Output of the side-brush drive in a robot vacuum: it is turned by the last pinion and carries a brush that the owner pulls off by hand. Heights are from the underside of the gear case's floor, up positive.

- Pinion: acetal, 12 teeth, module 0.5, shift +0.4, 13 mm away, z 2.1 to 6.0. Reduction 3.33:1. Another gear passes above z 6.0.
- Lower bearing: bore 10.65 to 10.75 mm, z -2.2 to 2.
- Felt washer against hair and dust: 18 mm across with a 10.2 mm hole, pressed on the journal under the lower bearing, z -3.2 to -2.2.
- Upper bearing: a fixed stud, 4.7 mm at its tip, reaches down to z 2.5. Its 6.8 mm shoulder is at z 5.8.
- Brush: its top face is at z -3.9, with an 8.06 mm square hole down to z -10.7. On each side of the hole a catch, 4 mm wide, stands inward and leaves 7.3 mm across, its underside at z -8.8.
- 150 rpm; 0.08 N m at stall.
- Hair, dust and wet floors.
- 100,000 a year.

Gear, journal and brush mount can be one piece here, since the whole part comes out of one mould. I choose PA6: it is tough enough for a snap joint and runs well against an acetal pinion.

The gear has 40 teeth of module 0.5 and is 3.5 mm thick. Stall puts 0.08 / 0.010 = 8 N on the teeth. Below it a 10.4 mm journal runs in the case, and a blind hole from above, 4.8 mm at its bottom, runs on the stud. One bearing lies just below the gear and the other inside it, which keeps it square to its pinion.

The brush sits on an 8 mm square, which takes the torque. A 5 mm slit divides the square into two prongs 1.5 mm thick. Each has a barb with ramps on both sides, so the brush snaps on and also comes off. Bending a prong by 0.35 mm over the 5.4 mm between journal and barb strains it by about 2.7%, which conditioned PA6 stands repeatedly. The pull-off force is estimated at 25 N and has to be tested.

The part in build123d (millimetres):

```python
"""Brush shaft. The output gear with its journal. z = 0 is the underside of the gear case's floor; HUB_TOP, CORE_Z, CATCH_Z and PRONG_ROOT are heights above the ground, which lies 20.4 lower. Its square is slit into two barbed prongs, whose ramps let the brush go at about 25 N."""

import math
from build123d import *

DRAFT = 0.7
BRUSH_STAGES = ((0.5, 10, 36), (0.5, 12, 36), (0.5, 12, 40))
SHIFT, BACKLASH = 0.4, 0.1  # in modules, for each gear
HUB_TOP = 16.5
CORE_Z = 8.5
BRUSH_SQUARE = 8
BRUSH_CASE_Z = 20.4
BRUSH_JOURNAL = 10.5
BRUSH_GEAR_Z = (5.8, 2.1)


def rect(x0, x1, y0, y1, r=0):
    with BuildSketch() as s:
        with Locations(((x0 + x1) / 2, (y0 + y1) / 2)):
            RectangleRounded(abs(x1 - x0), abs(y1 - y0), r) if r else Rectangle(abs(x1 - x0), abs(y1 - y0))
    return s.sketch


def outline(*points, r=0):
    """A closed outline; a point marked "via" lies on an arc between its neighbours. r rounds all corners."""
    edges, ring = [], [*points, points[0]]
    for k, p in enumerate(points):
        if len(p) == 3:
            edges.append(Edge.make_three_point_arc(ring[k - 1], p[:2], ring[k + 1]))
        elif len(ring[k + 1]) == 2:
            edges.append(Edge.make_line(p, ring[k + 1]))
    face = Face(Wire(edges))
    face = face if face.normal_at().Z > 0 else -face
    return face.fillet_2d(r, face.vertices()) if r else face


def prism(sketch, z0, z1, draft=0.0):
    """The sketch at z0, carried to z1; it narrows on the way by the draft, or widens if that is negative."""
    solids = []
    for face in sketch.faces():
        solid = Solid.extrude(Pos(0, 0, z0) * face, (0, 0, z1 - z0))
        walls = [f for f in solid.faces() if abs(f.normal_at().Z) < 0.5]
        solids.append(solid.draft(walls, Plane((0, 0, z0), z_dir=(0, 0, z1 - z0)), draft) if draft else solid)
    return solids[0] if len(solids) == 1 else Part(solids)


def across(face, x0, x1):
    """An outline in (y, z), carried from x0 to x1."""
    return Plane.YZ * prism(face, x0, x1)


def peg(x, y, z0, z1, d, draft=DRAFT):
    """A round boss, or the pin that cores a hole: d across at its tip z1, wider at its root z0."""
    root, plane = d / 2 + abs(z1 - z0) * math.tan(math.radians(draft)), Plane((x, y, z0), z_dir=(0, 0, z1 - z0))
    return Solid.make_cone(root, d / 2, abs(z1 - z0), plane) if draft else Solid.make_cylinder(root, abs(z1 - z0), plane)


def cut(*tools):
    add(list(tools), mode=Mode.SUBTRACT)


def join(*shapes):
    add(list(shapes))


def block(x0, x1, y0, y1, z0, z1):
    return Solid.make_box(abs(x1 - x0), abs(y1 - y0), abs(z1 - z0), Plane((min(x0, x1), min(y0, y1), min(z0, z1))))


def involute(module, teeth, shift, phase=0.0):
    """A 20 degree spur outline with a tooth on +x; phase turns it by so many pitches."""
    alpha, pitch_r = math.radians(20), module * teeth / 2
    base, tip, root = pitch_r * math.cos(alpha), pitch_r + module * ((0.9 if shift > 0 else 1) + shift), pitch_r - module * (1.3 - shift)
    roll = lambda r: math.tan(math.acos(base / r)) - math.acos(base / r)
    half = lambda r: (math.pi / 2 + 2 * shift * math.tan(alpha) - BACKLASH) / teeth + roll(pitch_r) - roll(max(r, base))
    foot, points = max(base, root), []
    for k in range(teeth):
        at = lambda r, side: (r * math.cos(a := 2 * math.pi * (k + phase) / teeth + side * half(r)), r * math.sin(a))
        flank = lambda side: [at(root, side)] * (root < foot) + [at(foot, side), (*at((foot + tip) / 2, side), "via"), at(tip, side)]
        points += flank(-1) + flank(1)[::-1]
    return outline(*points)


def wheel_of(stage):
    return involute(stage[0], stage[2], -SHIFT, 0.5)


def square(flats):
    return rect(-flats / 2, flats / 2, -flats / 2, flats / 2, 1.1)


CATCH_Z, PRONG_GAP, PRONG_ROOT = (11.6, 13.1), 5, 17

z, half, (low, high), tip = lambda height: height - BRUSH_CASE_Z, BRUSH_SQUARE / 2, CATCH_Z, CORE_Z + 1.4
barb = across(outline(*[(half + dy, z(h)) for dy, h in ((1, high + 0.1), (-0.4, high + 0.1), (-0.4, low), (0, low - 0.5), (0, tip + 1), (-0.55, tip), (1, tip))]), -6, 6)
with BuildPart() as p:
    join(prism(wheel_of(BRUSH_STAGES[2]), BRUSH_GEAR_Z[1], BRUSH_GEAR_Z[1] + 3.5), peg(0, 0, 3, z(HUB_TOP), BRUSH_JOURNAL - 0.1, 0.5))
    add(prism(square(BRUSH_SQUARE), z(HUB_TOP), z(tip)))
    cut(barb, barb.mirror(Plane.XZ), block(-6, 6, -PRONG_GAP / 2, PRONG_GAP / 2, z(CORE_Z), z(PRONG_ROOT)), peg(0, 0, 6, z(PRONG_ROOT + 1.6), 4.8))

result = p.part
```
